Between the poles of an alternator's rotor, blocks of glass laminate wedge the field coils in place. One M8 bolt holds each block against centrifugal force. This part passes the block's pull to the bolt's head.

- Datum: the bolt's axis, and the block's outer face, 168 mm from the shaft.
- The outer face is 50 mm along the shaft and 79 mm across, with a 13.5 mm hole. A steel sleeve, 13 mm outside, ends flush with it, and the bolt clamps down on the sleeve.
- The bolt head's flange is 17.9 mm in diameter.
- At 2,250 rpm the block pushes outward with an estimated 8 kN.
- Pole shoes of opposite polarity stand 38 mm to each side. The part mustn't lead the field across.
- The stator's bore is 190 mm from the shaft, and the bolt's head is 7 mm high.
- 1,800 a year.

The bolt's flange alone would touch the laminate on a ring just 2 mm wide, at 8,000 / 108 mm2 = 74 MPa. A plate of 50 x 56 mm brings that down to 8,000 / 2,660 mm2 = 3 MPa.

- **Material:** 304 stainless steel is practically non-magnetic. The plate's edges are only about 10 mm from the two pole shoes, so ordinary steel would give the field a short way across.
- **Thickness:** 6 mm. Each half of the plate bends about the bolt under 4,000 N from the block and 600 N from its own mass, as the whole plate weighs 0.13 kg and pulls with 1.2 kN at 2,250 rpm. It is weakest across the hole: 4,600 x 10 / 246 mm3 = 187 MPa. At 5 mm it would be about 260 MPa, above this steel's yield of about 210.
- **Hole:** 9 mm, smaller than the sleeve. So the plate is clamped on the sleeve's end, steel on steel, and the bolt's tension doesn't rest on the laminate.

The plates are laser cut and tumbled, which takes off the burrs.

CAD program (FreeCAD, mm):

```python
"""Brace cap. It spreads a brace's 8 kN at 2250 rpm over the laminate: 3 MPa."""

import FreeCAD as App
import Part
from FreeCAD import Vector

CLEAR = {4: 4.5, 5: 5.5, 6: 6.6, 8: 9, 10: 11, 12: 13.5, 16: 17.5}
BRACE_L = 50
BRACE_CAP = (56, 6)

wide, t = BRACE_CAP

plate = Part.makeBox(BRACE_L, wide, t, Vector(-BRACE_L / 2, -wide / 2, 0))
corners = [e for e in plate.Edges if e.BoundBox.ZLength > t / 2]
plate = plate.makeFillet(4, corners)
hole = Part.makeCylinder(CLEAR[8] / 2, t + 2, Vector(0, 0, -1))

result = plate.cut(hole)
Part.show(result)
```
